- Covers the gears of a hand winch, so that fingers and rope stay out. The drum turns inside; the guard stands still.
- Sizes run from the drum axle and the inner face of the frame's side wall.
- Wall: front and top edges each 13 mm from the axle. The base lies 76 mm below the axle, joined by a bend of 9 mm inside radius.
- Axle: 9.5 mm bolt. Its 15.8 mm spacer tube ends 1 mm short of the wall and can clamp the guard. The drum's hub comes within 1.3 mm of the wall.
- Drum gear: 124.2 mm across, 3.6 to 11.6 mm from the wall.
- Drum flange: rim 130.3 mm across, from 14.6 to 23.6 mm.
- Pinion: 49.8 mm across, 3.1 to 12.1 mm from the wall, centred 81 mm from the axle, rearward and 22.5° below level.
- Load: knocks only. Outdoors, in rain.
- 3,000 a year.

The guard has to enclose a gear and a flange rim, yet leave the pinion free. A pan does this in one piece. I draw it from 1 mm DC01, which is soft enough for the 23 mm depth and fills the gap at the spacer. Zinc plate protects it.

- **Rim:** 141 mm across at the mouth, flared 2° to leave the punch. It passes the flange's edge with 4 mm to spare.
- **Corner:** 6.5 mm outside radius. A square corner would run 0.4 mm into the frame's bend.
- **Pinion notch:** 48 mm wide, starting 54 mm from the axle. The cut rim stays 3 mm clear of the teeth.
- **Dimples:** clamping alone might let the pan creep round. Two dimples stand 2.8 mm proud, one above the wall's top edge and one ahead of its front edge. Each stops one direction of turning, after 0.4 mm. They are cut off square where they meet the wall.

CAD program (build123d, mm):

```python
"""Gear guard. The origin is on the drum's axle, at the wall's inner face; +z points into the wall, +x to the pinion, 22.5 degrees below level."""

from math import radians, tan
from build123d import *

BOLT_HOLE = 10
GUARD_T = 1
AXLE_INSET = 13  # from the walls' front and top edges
SLOPE = -22.5
GUARD_D, GUARD_DEPTH, GUARD_CORNER, GUARD_FLARE = 141, 23, 6.5, 2
PINION_GAP, PINION_GAP_AT = 48, 54  # the guard is notched for the pinion
DIMPLE_AT, DIMPLE_L, DIMPLE_R, DIMPLE_H, DIMPLE_WINDOW, DIMPLE_GAP = 38, 9, 4, 2.8, 10, 0.4


def turned(*points):
    """A solid of revolution about z through (radius, z) corners."""
    with BuildPart() as body:
        with BuildSketch(Plane.XZ):
            Polygon(*points, align=None)
        revolve(axis=Axis.Z)
    return body.part


DIMPLES = [Rot(0, 0, -SLOPE) * place for place in (Location((DIMPLE_AT, AXLE_INSET + DIMPLE_GAP), 90), Location((-AXLE_INSET - DIMPLE_GAP, -DIMPLE_AT), 180))]


def guard_form(inset, depth=GUARD_DEPTH):
    """The solid inside the guard's outer face (inset 0) or its inner face (inset GUARD_T)."""
    flare = tan(radians(GUARD_FLARE))
    top = GUARD_D / 2 - GUARD_DEPTH * flare - inset
    with BuildPart() as form:
        add(turned((0, -inset), (top + inset * flare, -inset), (top + depth * flare, -depth), (0, -depth)))
        fillet(form.edges().sort_by(Axis.Z)[-1], GUARD_CORNER - inset)
        with BuildPart(mode=Mode.PRIVATE) as bead:
            with BuildSketch():
                with Locations((DIMPLE_L / 2 - 1, 0)):
                    SlotCenterToCenter(DIMPLE_L + 2, 2 * (DIMPLE_R - inset))
                split(bisect_by=Plane.ZX)
            revolve(axis=Axis.X)
        with Locations([place * Pos(0, 0, DIMPLE_H - DIMPLE_R) for place in DIMPLES]):
            add(bead.part)
    return form.part


with BuildPart() as guard:
    add(guard_form(0))
    add(guard_form(GUARD_T), mode=Mode.SUBTRACT)
    with BuildSketch():
        Circle(BOLT_HOLE / 2)
        with Locations((PINION_GAP_AT, 0)):
            Rectangle(GUARD_D / 2, PINION_GAP, align=(Align.MIN, Align.CENTER))
        with Locations(DIMPLES):  # cuts each dimple off square where it faces the wall
            Rectangle(DIMPLE_WINDOW, DIMPLE_WINDOW, align=(Align.MAX, Align.CENTER))
    extrude(amount=GUARD_DEPTH + 1, both=True, mode=Mode.SUBTRACT)

result = guard.part
```
